At a robot's wrist two axes cross at right angles, 20 mm apart, and this piece joins them. The upper one, the datum, is formed by two hollow shafts with 12 mm spigots 5 mm long and 27 mm collars that seat at x ±27, each with four M3 screws on an 18 mm circle; a belt pulley drives one of them with up to 11 N m, and the block swings 60° each way in a fork 62 mm wide under a bridge 40 mm above. Along the lower axis lies a 44 mm servo whose output face is at y 29, with a 28 mm nose that ends in a shoulder 7 mm behind that face and four M3 threads on a 37 mm circle; a thin lead comes in through one shaft to the servo's plugs, covers need M3 threads on both faces, and 100 blocks a year are wanted.

Both shafts must share one axis, or their bearings bind. I make the wrist from one block of 6061-T6 and ream the two 12 mm seats in line in a single pass.

The block is 54 mm wide, which leaves 4 mm to the fork on each side for the collars. A 44.6 mm bore takes the servo's body and ends in a 6 mm wall with a 28.04 mm bore for its nose. Around the servo the wall is 2.7 mm.

Above the servo a pocket 35 mm wide gives the lead room to turn. It leaves side walls of 9.5 mm, thick enough for the shafts' blind M3 threads. At 11 N m the four screws of the driven shaft take 11 / (4 × 0.009) = 306 N each.

The upper corners are cut back and stay within 32 mm of the pitch axis, so they pass under the bridge. Two milling set-ups reach everything but the side holes, and the block is anodised.

The model, in CadQuery:

```python
"""Wrist block."""

import math
import cadquery as cq

WRIST = 20
WRIST_Y = 30.5
SERVO_D = 44
SERVO_NOSE = 28
SERVO_PCD = 37
SERVO_OUT_PCD = 18
SERVO_MOUNT_T = 6
FAR = 700


def sin(degrees):
    return math.sin(math.radians(degrees))


def cos(degrees):
    return math.cos(math.radians(degrees))


def ring(d, count, start=0):
    """Points on a bolt circle."""
    return [(d / 2 * cos(start + 360 * k / count), d / 2 * sin(start + 360 * k / count)) for k in range(count)]


def wrap(plane, circles):
    """The outline that a band makes round circles (u, v, radius), listed anticlockwise."""
    angles = []
    for (u, v, r), (p, q, s) in zip(circles, circles[1:] + circles[:1]):
        angles.append(math.degrees(math.atan2(q - v, p - u) - math.acos((r - s) / math.hypot(p - u, q - v))))

    def on(circle, angle):
        u, v, r = circle
        return u + r * cos(angle), v + r * sin(angle)

    sketch = plane.moveTo(*on(circles[0], angles[0]))
    for k in range(1, len(circles) + 1):
        circle = circles[k % len(circles)]
        start, end = angles[k - 1], angles[k % len(circles)]
        turn = (end - start) % 360
        sketch = sketch.lineTo(*on(circle, start)).threePointArc(on(circle, start + turn / 2), on(circle, end))
    return sketch.close()


THREADS = {3: (0.5, 3.4, 6.2)}  # thread less core, clearance, counterbore


def tapped(face, points, reach, way, d=3):
    """Tapped holes that run from a workplane, along its normal (way 1) or against it (way -1)."""
    pitch = THREADS[d][0]
    thread = face.pushPoints(points).circle(d / 2).extrude(way * (reach + 2 * pitch))
    core = face.pushPoints(points).circle((d - pitch) / 2).extrude(way * (reach + 4 * pitch))
    return thread.union(core)


BLOCK_X = 27
BLOCK_Y = -13

wall_y = WRIST_Y - 1.5 - 1 - SERVO_MOUNT_T
front_y = wall_y + SERVO_MOUNT_T

wrist = wrap(
    cq.Workplane("XZ", origin=(0, front_y, 0)),
    [(0, -WRIST, 25), (BLOCK_X - 3, -14, 3), (BLOCK_X - 3, 11, 3), (16, 18, 3), (-16, 18, 3), (3 - BLOCK_X, 11, 3), (3 - BLOCK_X, -14, 3)],
).extrude(front_y - BLOCK_Y)
wrist = wrist.cut(cq.Workplane("XY").box(100, 50, 50, centered=(True, False, False)).translate((0, wall_y, 14)))

# Servo body and the window above it
wrist = wrist.cut(cq.Workplane("XZ", origin=(0, wall_y, -WRIST)).circle((SERVO_D + 0.6) / 2).extrude(FAR))
wrist = wrist.cut(
    cq.Workplane("XZ", origin=(0, wall_y, (12 - WRIST) / 2)).rect(35, 12 + WRIST).extrude(FAR).edges("|Y").fillet(5.5)
)
wrist = wrist.cut(cq.Workplane("YZ").circle(6).extrude(FAR, both=True))

# Servo seat, with a lead-in chamfer
nose_r, lead = (SERVO_NOSE + 0.04) / 2, 0.4
wrist = wrist.cut(
    cq.Workplane("XY", origin=(0, wall_y, -WRIST))
    .polyline([(0, 0), (nose_r + lead, 0), (nose_r, lead), (nose_r, SERVO_MOUNT_T), (0, SERVO_MOUNT_T)])
    .close()
    .revolve(360, (0, 0), (0, 1))
)

# Clearance holes and counterbores
_, hole, head = THREADS[3]
grip = 2.8
servo_points = ring(SERVO_PCD, 4, 45)
wrist = wrist.cut(cq.Workplane("XZ", origin=(0, wall_y, -WRIST)).pushPoints(servo_points).circle(hole / 2).extrude(-grip))
wrist = wrist.cut(cq.Workplane("XZ", origin=(0, wall_y + grip, -WRIST)).pushPoints(servo_points).circle(head / 2).extrude(-120))

# Shaft screws
for side, length, grip in ((1, 20, 15.8), (-1, 16, 11)):
    face = cq.Workplane("YZ", origin=(side * BLOCK_X, 0, 0))
    wrist = wrist.cut(tapped(face, ring(SERVO_OUT_PCD, 4, 45), length - grip, -side))

# Cover screws
for x, y, z, way, grip in ((22, WRIST_Y - 2.5, 0, 1, 2.5), (20, BLOCK_Y, 13.5, -1, 3.5)):
    face = cq.Workplane("XZ", origin=(0, y, 0))
    wrist = wrist.cut(tapped(face, [(-x, z), (x, z)], 8 - grip, way))

result = wrist
```
